Two arms of a quadcopter butt together at the centre plane, and this piece holds their roots down on the plate below; each craft has one such joint in front and one behind, so 400 pieces are needed a year. From the craft's centre, M3 screws come up at (±18.3, 26.5), where they end in nuts, and at (±10.2, 35.7), where they end in posts 5.5 mm across that stand on this piece. Each arm's motor lifts with 17 N at (±87.5, 70.7) and pries on its two screws with about 115 N, while a circuit board ends at y = 21 and sends out towards the joint, less than 2 mm above the arms, either a flat harness 7.7 mm wide or two 4.2 mm battery leads 6 mm each side of centre.

Nuts and posts standing straight on the arms would press on small spots, and each arm would be held alone. One plate across both roots spreads the load and ties the pair together. I rout it from 3 mm phenolic laminate, which does not conduct beside the battery leads.

The outer edge follows the screws with about 4.5 mm round each, which makes the plate 45.6 mm wide.

The wiring decides the inner edge. Harness and leads leave the board so low that they would run into a straight-edged plate. A notch 19 mm wide at its mouth and 14 mm at its floor lets them rise past it. The leads span about 16 mm, so they pass the mouth with 1.4 mm to spare on each side, but they would not fit at the floor. The notch is down to their width 3.6 mm in from the edge, and by there they must have risen above the plate. Behind the notch a bridge 8 mm deep still joins the two halves. The plate is symmetrical about the centre plane, so the same piece, turned half round, serves front and rear.

The part in CadQuery (millimetres):

```python
"""Clamp plate."""

import cadquery as cq

CLAMP_T = 3
MID_POST = (10.2, 35.7)
ARM_BOLT = (18.3, 26.5)
M3_CLEAR = 3.2
ROOT_R = 4.5
ROOT_Y = (22, 31.5)
CLAMP_NOTCH, CLAMP_BRIDGE_Y = [(7, 28.5, 3), (9.5, ROOT_Y[0], 1)], 36.5  # lets the battery leads and the harness pass


def both_sides(*places):
    return [(side * x, y) for x, y in places for side in (1, -1)]


def root_corners():
    """The edge that arm root and clamp plate share, round the bolt and round the post."""
    (bolt_x, _), (post_x, post_y) = ARM_BOLT, MID_POST
    return [(bolt_x + ROOT_R, ROOT_Y[0], ROOT_R)], [(post_x + 2.5, post_y + ROOT_R, 4), (post_x - 3.5, post_y + ROOT_R, 3)]


round_bolt, round_post = root_corners()
corners = CLAMP_NOTCH + round_bolt + [(ARM_BOLT[0] + ROOT_R, ARM_BOLT[1] + 3.5, 4)] + round_post + [(3, CLAMP_BRIDGE_Y, 3)]
corners += [(-x, y, radius) for x, y, radius in reversed(corners)]

plate = cq.Workplane("XY").polyline([(x, y) for x, y, _ in corners]).close().extrude(CLAMP_T)
for x, y, radius in corners:
    plate = plate.edges(cq.selectors.NearestToPointSelector((x, y, CLAMP_T / 2))).fillet(radius)

result = (
    plate.faces(">Z")
    .workplane(origin=(0, 0, 0))
    .pushPoints(both_sides(ARM_BOLT, MID_POST))
    .hole(M3_CLEAR)
)
```
